We need the short riser that lifts a gantry's beam support above its column. Take the top of the saddle's foot plate as zero height and the column's axis as centre.

- Below: a 400 mm square steel plate with a 170 mm square opening in its middle.
- Above: the underside of a 12 mm steel table at 158 mm. It reaches 230 mm to each side, 205 mm to the front and 105 mm to the rear.
- Four 12 mm gussets stand under the table against the left and right flanks, centred 82 mm before and behind the axis. They need flat metal.

In service it carries 4 kN down and 2 kNm tipping forward. In a crash, 28 kN acts along the beam, 250 mm above zero and 350 mm in front of the axis. Indoors, painted with its neighbours. 120 a year.

The crash load governs: 28 kN x 0.25 m bends the foot with 7 kNm, and 28 kN x 0.35 m twists it with 9.8 kNm. Twist calls for a closed section, so I take square hollow section in S235, 200 x 200 x 6 mm. Bending then gives 7 kNm / 283 cm³ = 25 MPa and torsion about 22 MPa, both far below yield.

The outside corners have a 12 mm radius, which leaves each flank flat to 88 mm from the middle. That is exactly the outer edge of a 12 mm gusset at 82 mm. The 200 mm width also stays 5 mm inside the table's rear edge, which leaves a ledge for the weld.

One saw cut at each end, 158 mm apart, makes the whole part. It has no holes, since everything is welded to it, and it is painted with the finished saddle.

CAD program (build123d, mm):

```python
"""Saddle post."""

from build123d import *

WAYS = {"+X": (1, 0, 0), "-X": (-1, 0, 0), "+Y": (0, 1, 0), "-Y": (0, -1, 0), "+Z": (0, 0, 1), "-Z": (0, 0, -1)}
CUT = Mode.SUBTRACT


def outline(corners, radius=0):
    with BuildSketch() as s:
        Polygon(*corners, align=None)
        if radius:
            fillet(s.vertices(), radius)
    return s.sketch


def panel(xs, ys, radius=0):
    return outline([(xs[0], ys[0]), (xs[1], ys[0]), (xs[1], ys[1]), (xs[0], ys[1])], radius)


def prism(sketch, axis, span, mode=Mode.ADD):
    """Extrudes a sketch along an axis. The sketch lies in (y, z) for X, (x, z) for Y and (x, y) for Z."""
    plane = {"X": Plane.YZ.offset(span[0]), "Y": Plane.XZ.offset(-span[0]), "Z": Plane.XY.offset(span[0])}[axis]
    extrude(plane * sketch, span[1] - span[0], dir=WAYS["+" + axis], mode=mode)


def both(a):
    return (-a, a)


BEAM_Z = 1290  # the beam's middle above the floor
BASE_Z = 45
BASE_T = 30
COLUMN_H = 915
CAP_T = 25
COLUMN_Z = BASE_Z + BASE_T
CAP_Z = COLUMN_Z + COLUMN_H
BEAM_W = 160
POST_W, POST_WALL, POST_R = 200, 6, 12
PLATE_T = 12
POST_Z = CAP_Z + 2 * CAP_T
TABLE_Z = BEAM_Z - BEAM_W / 2 - PLATE_T

with BuildPart() as p:
    for inset, mode in ((0, Mode.ADD), (POST_WALL, CUT)):
        prism(panel(both(POST_W / 2 - inset), both(POST_W / 2 - inset), POST_R - inset), "Z", (0, TABLE_Z - POST_Z), mode)

result = p.part
```
